In each of a rover arm's three geared joints, a short shaft carries the motor's rotor, a brake disc and the first gear. Distances run from the brake-end bearing's outer face: 8 × 16 × 5 mm bearings lie at 0 to 5 and 31 to 36 mm, the brake disc, with a 10 mm bore and a flat 4.2 mm from the axis, at 5.5 to 13 mm, and the rotor, with a 20 mm bore, at 16.5 to 27.5 mm, while a sun pinion's 5.02 mm shank enters the far end by 8 mm. It turns at up to 1,425 rpm with a peak torque of 0.85 Nm, in a closed, greased housing; three are needed a year.

The tight spot is the gear end, where a 5 mm shank goes inside an 8 mm bearing journal. Only 1.5 mm of wall is left. The shaft is 42CrMo4 steel, quenched and tempered, as the edge of the brake's flat must also take the disc's knocks. Torsion there is 16 × 850 × 8 / (π × (8⁴ − 5⁴)) = 10 MPa.

A press is too hard for so thin a wall. In a 5 mm hole the shank's 0.02 mm of interference would stress the bore to 210,000 × 0.02 / 5 = 840 MPa, where quenched and tempered bar of this size yields at about 750 MPa, and swell the journal by 0.02 × 5 / 8 = 0.0125 mm, which can use up the bearing's clearance. So the hole is 5.04 mm, and retaining compound fixes the shank before the bearing goes on; the compound bears only 850 / (π × 5 × 8 × 2.5) = 2.7 MPa.

Everything else follows from the order of fitting. The rotor slides on from the brake end to a 22 mm collar, which sets its place at 27.5 mm. Its seat is 19.95 mm, leaving 0.05 mm for retaining compound.

The brake seat is 9.98 mm with one milled flat 4.18 mm from the axis. The disc can slide along it but not turn. Both bearings rest against 10 mm shoulders.

The diameters rise to the collar and fall again, so the shaft is plain turning, plus one reamed hole and one flat.

CAD program (CadQuery, mm):

```python
"""Rotor shaft. The brake-end bearing's outer face lies at z = -39; z runs toward the gear end."""

import cadquery as cq

BEARINGS = {626: (6, 19, 6), 688: (8, 16, 5), 6005: (25, 47, 12), 6801: (12, 21, 5), 6802: (15, 24, 5),
            6804: (20, 32, 7), 6805: (25, 37, 7), 6810: (50, 65, 7), 6812: (60, 78, 10)}  # ISO 15: bore, outside, width
JOURNALS = {number: bore + (0.005 if bore < 20 else 0.01) for number, (bore, _, _) in BEARINGS.items()}  # k5
BOND = 0.05
LID_Z = -39
BAND_Z = -34
STACK = (-22.5, -11.5)


def half_section(start, outside, inside=(), edge=0.4):
    """Half of a turned section. Each step is (diameter, up to z); outer corners get a lead-in chamfer."""
    def stairs(steps):
        heights = [start] + [z for _, z in steps]
        return [(d / 2, z) for (d, _), low, high in zip(steps, heights, heights[1:]) for z in (low, high)]
    corners = [cq.Vector(*p) for p in stairs(outside) + stairs(inside or [(0, outside[-1][1])])[::-1]]
    points = []
    for before, corner, after in zip(corners[-1:] + corners, corners, corners[1:] + corners[:1]):
        a, b = before - corner, after - corner
        if edge and corner.x > 0 and b.cross(a).z > 0 and min(a.Length, b.Length) > 2.4 * edge:
            points += [corner + a.normalized() * edge, corner + b.normalized() * edge]
        else:
            points.append(corner)
    return cq.Workplane("XZ").polyline([(p.x, p.y) for p in points]).close()


shaft = half_section(
    LID_Z + 0.2,
    [(JOURNALS[688], BAND_Z), (9.98, -24), (20 - BOND, STACK[1]), (22, -10), (10, -8), (JOURNALS[688], -2.5)],
    [(0, -11.5), (5.04, -2.5)],  # the sun pinion's 5.02 shank is bonded in, not pressed
    edge=0.3,
).revolve(360, (0, 0, 0), (0, 1, 0))

# flat for the brake disc
shaft = shaft.cut(
    cq.Workplane("XY", origin=(4.18, 0, -35)).box(2, 8, 10, centered=(False, True, False))
)

result = shaft
```
